- This shaft carries a bevel gear in front of two ball bearings and is driven from behind.
- Datum: the front face of the bearing housing; forwards is plus.
- Bearings, 2 mm bore: −0.8 to −3.1 and −4.8 to −7.1 mm. The shaft may have no play in them. Their inner rings are 3.1 mm outside, and their outer rings have a 4.9 mm bore, which the shaft must not touch.
- Housing: a 2.2 mm hole out to +1.4 mm; a 4.9 mm recess from −0.35 to −0.8 mm.
- Gear: D bore of 1.52 mm with its flat 0.56 mm from the axis. Its back, at +3.0 mm, has a 1.7 mm countersink of 120°. Its teeth push at +4.05 mm.
- Coupling: the same D bore, from −7.1 mm backwards. It must press on the rear bearing's inner ring, never on the shaft. The driving shaft ends at −8.85 mm.
- Peak load: 22 N sideways, 5.6 N of thrust backwards, 58 mN m, both ways at 30 rpm.
- Volume: 30 a year.

The side load acts 6.0 mm ahead of the front bearing's middle, so the moment there is 22 × 6.0 = 132 N mm. In 2 mm that bends at 168 MPa; 1.5 mm, the gear's size, would see about 400. So the 2 mm journal runs on to +1.4 mm and only there drops to 1.5 mm, at 176 MPa of bending, or about 250 MPa with the torque.

A 3 mm collar, 0.35 mm long, bears on the front inner ring and passes the thrust to it. The journal ends at −6.85 mm, 0.25 mm inside the rear bearing, so the coupling always lands on the ring.

Both ends have a flat 0.55 mm from the axis. The front one starts at +3.06 mm, and its step stops the gear in its countersink. The shaft ends at +6.0 and −8.6 mm.

It is stainless 420, turned and flatted, then hardened. Journal, collar and both seats are ground in one holding.

CAD program (OpenSCAD, mm):

```openscad
// Output shaft. Hardened and ground. It keeps the bearings' diameter as far as the boss's end,
// and its collar puts the gear's thrust on the front one.

$fn = 96;
eps = 0.01;

LEAD_IN = 0.08;
EDGE_BREAK = 0.04;
GEAR_BACK = 3.7;
MOUTH_D = 1.7;  // a D bore's lead-in
MOUTH_ANGLE = 120;
FACE_TO_APEX = 6.7;
BOSS_L = 1.4;
SHAFT_D = 1.5;
SHAFT_END = 6;
SHAFT_FLAT = 0.55;  // axis to the driving flat, whose end is the gear's stop
GEAR_SEAT = FACE_TO_APEX - GEAR_BACK + (MOUTH_D - SHAFT_D) / 2 / tan(MOUTH_ANGLE / 2);
BEARING_BORE = 2;
BEARING_W = 2.3;
NOSE_WALL = 0.8;
SHAFT_COLLAR_D = 3;
SHAFT_COLLAR_L = 0.35;
TANG_L = 1.5;
SPACER_L = 1.7;
BEARINGS_END = -NOSE_WALL - 2 * BEARING_W - SPACER_L;
SHOULDER_ROOM = 0.25;
JOURNAL_END = BEARINGS_END + SHOULDER_ROOM;
TANG_END = BEARINGS_END - TANG_L;


// What a driving flat takes off a shaft.
module flat_relief(start, end) {
    translate([-SHAFT_D / 2, SHAFT_FLAT, start])
        cube([SHAFT_D, SHAFT_D, end - start]);
}

// The full-length rod, with a lead-in at the tang and a broken edge at the gear.
module rod() {
    r = SHAFT_D / 2;
    rotate_extrude()
        polygon([
            [0, TANG_END],
            [r - LEAD_IN, TANG_END],
            [r, TANG_END + LEAD_IN],
            [r, SHAFT_END - EDGE_BREAK],
            [r - EDGE_BREAK, SHAFT_END],
            [0, SHAFT_END]
        ]);
}

// The bearings' diameter, up to the boss's end.
module journal() {
    r = BEARING_BORE / 2;
    rotate_extrude()
        polygon([
            [0, JOURNAL_END],
            [r - LEAD_IN, JOURNAL_END],
            [r, JOURNAL_END + LEAD_IN],
            [r, BOSS_L],
            [0, BOSS_L]
        ]);
}

module shaft() {
    difference() {
        rod();
        flat_relief(GEAR_SEAT, SHAFT_END + eps);
        flat_relief(TANG_END - eps, JOURNAL_END + eps);  // runs into the journal, which closes it
    }
    journal();
    translate([0, 0, -NOSE_WALL])
        cylinder(d = SHAFT_COLLAR_D, h = SHAFT_COLLAR_L);
}

shaft();
```
